The floor of a power supply's cage stops short of its rear end, and a circuit board with 12 V on it lies bare above the gap. This part keeps the server's metal floor, and anything loose on it, away from the solder joints.

Datum: x forward from the cage's rear end, y from the middle, z from the cage's underside.

- The cage floor ends at x = 27.
- The board covers x = 2 to 45 and is 103 mm wide; its underside is at z = 5.8.
- Two adhesive pads, 10 × 10 × 1.5 mm, hang from it at x = 11, y = ±25, and hold this part.
- Two screw heads, 5.6 mm across and 2.4 mm deep, hang from it at x = 20, y = ±48. They are tightened before this part goes on.
- It must not feed a fire.
- 2,000 a year.

Nothing loads this part, so a film will do: flame-retardant polycarbonate, 0.4 mm thick, stiff enough to stay flat between two pads. It is cut on a steel-rule die.

It covers the gap and no more. It starts 0.5 mm behind the cage floor and ends 0.5 mm past the board, 25 mm in all, at the board's full width of 103 mm.

On its pads the film lies 1.5 mm below the board, but the screw heads hang down 2.4 mm and must pass through it. An opening 6.4 mm wide gives 0.4 mm all round. As a closed hole it would leave a strip only 0.3 mm wide at the film's edge, which would tear, so both openings run out to the side as slots.

The part in CadQuery (millimetres):

```python
"""Backplane insulator.

Here x runs rearward from the cage's mouth, and the cage's rear end is at x = 400.
z = 0 is the film's underside, 3.9 above the cage's underside.
"""

import math
import cadquery as cq

TAB_X = 380
TAB_Y = 48
BASE_L = 373
FILM = 0.4
PLANE_X = (355, 398)
PLANE_W = 103
PLANE_SCREWS = [(TAB_X, -TAB_Y), (TAB_X, TAB_Y)]

film = (
    cq.Workplane("XY")
    .moveTo(BASE_L + 0.5, 0)
    .box(PLANE_X[1] - BASE_L, PLANE_W, FILM, centered=(False, True, False))
)

# open slots clear the screws' heads
slots = (
    cq.Workplane("XY")
    .pushPoints([(x, y + math.copysign(3, y)) for x, y in PLANE_SCREWS])
    .slot2D(6 + 6.4, 6.4, 90)
    .extrude(FILM)
)

result = film.cut(slots)
```
